Design the pin on which an idler gear turns in a pipe crawler's wheel drive. It goes into a 6 mm hole in an aluminium rail 4.7 mm thick. Measured out from the rail's face, a bush of 7 mm bore, 9 mm outside, lies from 0.1 to 5.1 mm. The gear around it, also bored 9 mm and pressed onto the bush, runs from 0.4 to 6.4 mm, and the hull's wall stands at 7 mm.

At stall the gear pushes sideways on the pin with 615 N, at worst 3.4 mm from the rail. The pin must also keep gear and bush from wandering off. It runs in grease inside a dry hull, and there is no access for a nut behind the rail. We need 2,400 a year.

With no room for a nut or a clip, the pin is pressed in and carries its own head. At 2,400 a year it suits bar turning in one chucking, in 303.

The shank is 6.03 mm, a 0.03 mm press, and 4.5 mm long so that it stays within the rail. Its root is the weakest section: 615 × 3.4 / 21.5 = 97 MPa at stall, about half of what 303 bears before it yields. The step up to the journal gives a shoulder that stops the pin at the right depth.

The journal is 6.96 mm in the 7 mm bush and 5.25 mm long, which leaves the 5 mm bush 0.25 mm of end play. Pressure on the bush is 615 / (7 × 5) = 18 MPa.

The head is 8.4 mm across, so it sinks into the gear's 9 mm bore and still holds the bush. It ends flush with the gear at 6.4 mm, 0.6 mm short of the wall.

The model, in OpenSCAD:

```openscad
// Idler pin. Its shoulder lies on z = 0.

$fn = 96;

FIT = 0.04;  // off the bush's bore, for the journal
PRESS = 0.03;  // on a pressed shaft's diameter
BUSH_D = 7;
PIN_SHANK_D = 6;
PIN_SHANK_L = 4.5;
PIN_JOURNAL_L = 5.25;
PIN_HEAD_D = 8.4;
PIN_HEAD_T = 1.15;

SHANK_CHAMFER = 0.4;
HEAD_CHAMFER = 0.3;

shank = PIN_SHANK_D + PRESS;
journal = BUSH_D - FIT;
top = PIN_JOURNAL_L + PIN_HEAD_T;

// The half section of the turned piece, as (radius, z).
rotate_extrude()
    polygon([
        [0, -PIN_SHANK_L],
        [shank / 2 - SHANK_CHAMFER, -PIN_SHANK_L],
        [shank / 2, -PIN_SHANK_L + SHANK_CHAMFER],
        [shank / 2, 0],
        [journal / 2, 0],
        [journal / 2, PIN_JOURNAL_L],
        [PIN_HEAD_D / 2, PIN_JOURNAL_L],
        [PIN_HEAD_D / 2, top - HEAD_CHAMFER],
        [PIN_HEAD_D / 2 - HEAD_CHAMFER, top],
        [0, top]
    ]);
```
